- Joins a robot vacuum's brush roller to its gearbox, and lets the owner take the roller out without tools.
- Datum: end face of the roller's core; distances run outward along the axis, in mm.
- Core: 22 across, with a hexagonal bore of 10 across flats and four open strip slots out to its rim. The strips must not creep out.
- Gearbox: its face is at 8. A nylon socket, 6 square, has parallel sides from 10.8 to 15, where it is closed. From 10.8 back to 8 its mouth flares by 10° a side.
- The roller's far end is lowered first, so this end tilts by 9° and then draws out.
- 0.1 N m at most, at 1,020 rpm; hair and dust.
- One per robot, 100,000 robots a year.

The peg is levered and knocked at every removal, so I choose tough PA6 and mould hexagon, flange and peg as one piece. The socket is nylon too, which is a poor pair for steady sliding, but the peg slides any distance in it only at removals, under little load.

A hexagon 9.96 mm across flats goes 8 mm into the core and is bonded there. The flange is 24 mm across and 2 mm thick, so it covers the ends of the slots and holds the strips in.

The peg is 5.4 mm square, which gives 0.6 mm of play in the socket. Only its last 3 mm, from 10.8 to 13.8, run without draft and carry the torque. A short bevel beyond them finds the socket and ends 0.6 mm before its bottom. The short land, the play and the flared mouth let the peg tilt: at 9°, with one side level, the land stands 5.4 × cos 9° + 3 × sin 9° = 5.8 mm high in a socket of 6. With a peg 5.7 mm square it would stand 6.1 mm high, and bind.

At 100 N mm a solid square of 5.4 twists with 100 / (0.208 × 5.4³) = 3.1 MPa. I can therefore core it from the hexagon's end, 6 mm wide there and 2.4 in the peg, to keep the walls even.

CAD program (CadQuery, mm):

```python
"""Drive end. A square peg, of full size along the socket's land, with a lead-in beyond it."""

import math

import cadquery as cq

DRAFT = 0.6
ROLLER_HALF = 76
CORE_R = 11
CORE_HEX = 10
TROUGH_HALF = 84
DRIVE_SQUARE = 6
DRIVE_PLAY = 0.6  # lets the peg's land tilt by 9 degrees in the socket
DRIVE_LAND = (2.8, 5.8)


def peg(d, z0, z1):
    """A round core pin, d across at z0, drawn in by the draft angle on its way up to z1."""
    return cq.Workplane("XY", origin=(0, 0, z0)).circle(d / 2).extrude(z1 - z0, taper=DRAFT)


def hexagon(flats):
    return cq.Workplane("XY").polygon(6, flats / math.cos(math.radians(30)))


start, end = (TROUGH_HALF - ROLLER_HALF + z for z in DRIVE_LAND)
side = DRIVE_SQUARE - DRIVE_PLAY
root = side + 2 * (start - 2) * math.tan(math.radians(DRAFT))

stub = cq.Workplane("XY", origin=(0, 0, 2)).rect(root, root).extrude(start - 2, taper=DRAFT)
land = cq.Workplane("XY", origin=(0, 0, start)).rect(side, side).extrude(end - start)
lead_in = cq.Workplane("XY", origin=(0, 0, end)).rect(side, side).extrude(0.6, taper=40)

result = (
    cq.Workplane("XY")
    .circle(CORE_R + 1)
    .extrude(2)
    .union(hexagon(CORE_HEX - 0.04).extrude(-8))
    .union(stub)
    .union(land)
    .union(lead_in)
    .cut(peg(6, -8, 0))
    .cut(peg(2.4, 0, end - 1.5))
)
```
